An optical encoder needs one piece that carries its round circuit board, points the light source at the code disc and shields the disc from dust, at about 92 C. Heights count from the tops of two 4.5 mm posts on the encoder's base, 16 mm either side of the shaft's axis: the board's underside lies at 7 mm, a 26 mm disc turns between 0.2 and 1.2 mm, its hub and screw reach 6 mm in the middle, and a broken rim on the base, which runs round about a third of the circle, stands 1 mm high with an inside radius of 14.9 mm. The light source hangs from the board 11 mm below the axis, 3 mm across and 5.2 mm long with a 3.8 mm rim, 2.2 mm screws run through the board into the posts, a connector starts 15.2 mm below the axis, and 30,000 pieces are needed a year.

Spacing, aim and part of the dust cover come together in one moulding. Glass-filled PBT stays stiff at 92 C.

The body is a ring 7 mm high and 29.6 mm across, with a wall of 1.2 mm at the board. It drops inside the base's rim by 1 mm with about 0.2 mm of gap, so dust has no straight way in where the rim runs. Inside, it clears the disc's edge by about 0.7 mm, and outside it clears the connector. Between the rim's pieces and the posts, over half of the way round, the ring stands open underneath, up to 5.7 mm above the base. There it screens only the disc's edge, so alone it misses the need to shield the disc from dust, and the encoder's outer cover with its gasket has to keep the dust out.

Two columns, 4.7 mm across at the board, stand on the posts. Their 2.4 mm holes let the screws pass through and clamp board, ring and base in one stack.

An arm grows inwards from the wall to hold the light source in a 3.1 mm bore, with a 4 mm counterbore for its rim. The arm ends level with the source's tip, 0.6 mm above the disc. A pin in the mould forms this bore, so the aim comes from the tool and needs no setting.

The model, in CadQuery:

```python
"""Emitter ring. z runs along the shaft, with the posts' tops (the brief's zero) at z = 63.5; y points up."""

import math
import cadquery as cq

DRAFT = 1
LONG_DRAFT = 0.6
M2_HOLE = 2.4
TRACK_R = 11
POST_R = 16
POST_D = 4.8
POST_TOP = 63.5
RING_D, RING_T, RING_ARM_Z, RING_ARM_W = 29.6, 1.2, 65.3, 6
BOARD_Z = 70.5
LED_D = 3
LED_RIM = 3.8


def level(z):
    return cq.Workplane("XY", origin=(0, 0, z))


def slope(angle):
    return math.tan(math.radians(angle))


POSTS = [(POST_R, 0), (-POST_R, 0)]


def half_section(points):
    """The face that a turned shape is revolved from: (radius, z) round its outline."""
    return cq.Workplane("XZ").polyline(points).close()


outside, high = RING_D / 2, BOARD_Z - POST_TOP
lean = high * slope(LONG_DRAFT)
ring = half_section(
    [(outside - RING_T + lean, POST_TOP), (outside - lean, POST_TOP), (outside, BOARD_Z), (outside - RING_T, BOARD_Z)]
).revolve(360, (0, 0, 0), (0, 1, 0))

posts = level(BOARD_Z).pushPoints(POSTS).circle(POST_D / 2 - 0.05).extrude(-high, taper=LONG_DRAFT)

arm = (
    level(BOARD_Z)
    .moveTo(-RING_ARM_W / 2, -(outside - 0.6))
    .lineTo(-RING_ARM_W / 2, -TRACK_R)
    .threePointArc((0, -TRACK_R + RING_ARM_W / 2), (RING_ARM_W / 2, -TRACK_R))
    .lineTo(RING_ARM_W / 2, -(outside - 0.6))
    .close()
    .extrude(RING_ARM_Z - BOARD_Z, taper=DRAFT)
)

result = (
    ring.union(posts)
    .union(arm)
    .faces(">Z")
    .workplane(origin=(0, 0, BOARD_Z))
    .pushPoints([(0, -TRACK_R)])
    .cboreHole(LED_D + 0.1, LED_RIM + 0.2, 1.2)
    .faces(">Z")
    .workplane(origin=(0, 0, BOARD_Z))
    .pushPoints(POSTS)
    .hole(M2_HOLE)
)
```
